The dark front of a freezer's control panel, made 3,000 times a year, lies in a plastic bezel's recess of 271 × 171 mm with 11 mm corners, 2 mm deep, with an opening of 214 × 106 mm behind it, whose middle lies 3 mm left of the recess's. From its centre, seen from the front, it frames a touch screen of 154 × 88 mm at (−25, 0) whose glass stands 2 mm proud of the 250 g module behind, and serves a capacitive key at (89, 30), a 3 mm lamp at (89, −1) and a USB socket at (89, −31) with a 13 × 6 mm rubber plug. Four upright pockets of 13.5 × 22.5 mm break the recess's floor at (±120, 64.5) and (±120, −65.5); in them the bezel slides onto the buttons that hold it. Gloved fingers press it, and it is wiped with ethanol.

Screen and recess are both 2 mm deep, so a 2 mm plate makes glass, plate and bezel one level that wipes clean. Polycarbonate takes knocks that would crack glass at the cut-outs.

The plate is 270 × 170 mm with 11 mm corners, which leaves about 0.5 mm all round in the recess. It overlaps the bezel's opening by at least 25 mm, a wide band for glue, but the four pockets break it. The glue runs round outside them, where 8 mm are left, and must stay out of them, or the bezel won't slide onto its buttons. The display is glued to its back and hangs from it.

The screen's window is 154.6 × 88.6 mm, so only a 0.3 mm line shows. The lamp gets a 3.2 mm hole and the USB plug one of 13.5 × 6.5 mm. The key gets none, because it senses a finger through the plastic, and so there is one gap less for liquid. But nothing on a plain dark plate would show where the key lies, so a white power sign, 10 mm high, is screen-printed on the front over it, at (89, 30), in two-component ink, which withstands ethanol once it has cured. A flat outline with three cut-outs needs no mould; it is cut from sheet. Polycarbonate cracks from sharp inside corners, the sooner when ethanol wets them, so those of the screen's window and the USB hole have a radius of 0.5 mm. With a line of 0.2 mm round the screen, this radius would leave its square corners only 0.08 mm; the line of 0.3 mm leaves them 0.2 mm.

CAD program (build123d, mm):

```python
"""Face plate."""

from build123d import *

GLASS_W = 270
GLASS_H = 170
GLASS_R = 11
GLASS_T = 2
SCREEN = (-25, 0)
SCREEN_W = 154
SCREEN_H = 88
LAMP = (89, -1)
USB = (89, -31)
CUT_R = 0.5  # polycarbonate cracks from sharp inside corners

with BuildPart() as plate:
    with BuildSketch():
        RectangleRounded(GLASS_W, GLASS_H, GLASS_R)
        with Locations(SCREEN):
            RectangleRounded(SCREEN_W + 0.6, SCREEN_H + 0.6, CUT_R, mode=Mode.SUBTRACT)
        with Locations(LAMP):
            Circle(1.6, mode=Mode.SUBTRACT)
        with Locations(USB):
            RectangleRounded(13.5, 6.5, CUT_R, mode=Mode.SUBTRACT)
    extrude(amount=GLASS_T)  # the key's sign is printed on the front, at (89, 30)

result = plate.part
```
